- The load-bearing heart of a plastic handle on a cart: it takes the hand's push and pull into a rail.
- Stands on the rail's flat top, over a slot 8.2 mm wide with lips 2.2 mm thick. The slot is 16.5 mm wide behind the lips, and a key can reach in from below.
- The handle is glued over it. At the foot the handle measures only 30 x 34 mm outside, and a joystick's body begins 177 mm up. Leads run down beside the core, centred 12 mm from the axis, in a channel of the handle 9 mm wide that is open to the core from 24 mm up.
- Worst load: 120 N in any level direction, 130 mm above the rail.
- Needed: 60 a year.

120 N at 130 mm is a moment of 15.6 N m, too much for a screw in plastic. A plain bar of 6061, 20 mm in diameter and 70 mm long, takes it instead. That diameter still leaves handle material round it and a path for the leads, and the length gives the glue some 3,900 mm² of surface, without the strip that the leads' channel bares.

One M8 screw holds it from below, with its head behind the slot's lips. The foot is tapped 21 mm deep for it. An M8 x 20 passes the 2.2 mm lip and engages 17.8 mm, ample in aluminium. Tipping along the slot, about the foot's rim 9 mm from the axis, loads the screw with about 1.7 kN.

The weakest section is the tapped one, 765 mm³, at about 20 MPa. The bar is faced, chamfered 1 mm at the top so that the handle slides on easily, and parted off; then the foot is faced and tapped.

The part in build123d (millimetres):

```python
"""Grip core. Takes a pull on the grip into the rail."""

from collections import namedtuple
from build123d import *

GRIP_CORE_D = 20
GRIP_CORE_L = 70
Z = Vector(0, 0, 1)
UP = (Align.CENTER, Align.CENTER, Align.MIN)
PITCH = {3: 0.5, 4: 0.7, 5: 0.8, 6: 1, 8: 1.25, 10: 1}
Drilled = namedtuple("Drilled", "at along d depth thread", defaults=[0])
ROD_TAP = Drilled((0, 0, 0), Z, 8, 26, 21)


def pin(at, along, d, length, mode=Mode.ADD):
    with Locations(Plane(at, z_dir=along)):
        Cylinder(d / 2, length, align=UP, mode=mode)


def pierce(at, along, d, depth):
    pin(at, along, d, depth, Mode.SUBTRACT)


def drill(holes):
    for h in holes:
        d = h.d - PITCH[h.d] if h.thread else h.d
        pierce(h.at, h.along, d, h.depth)
        if h.thread:
            pierce(h.at, h.along, h.d, h.thread)
        with Locations(Plane(Vector(h.at) + h.along * h.depth, z_dir=h.along)):
            Cone(d / 2, 0, 0.3 * d, align=UP, mode=Mode.SUBTRACT)


with BuildPart() as part:
    Cylinder(GRIP_CORE_D / 2, GRIP_CORE_L, align=UP)
    chamfer(part.faces().sort_by(Axis.Z)[-1].edges(), 1)
    drill([ROD_TAP])

result = part.part
```
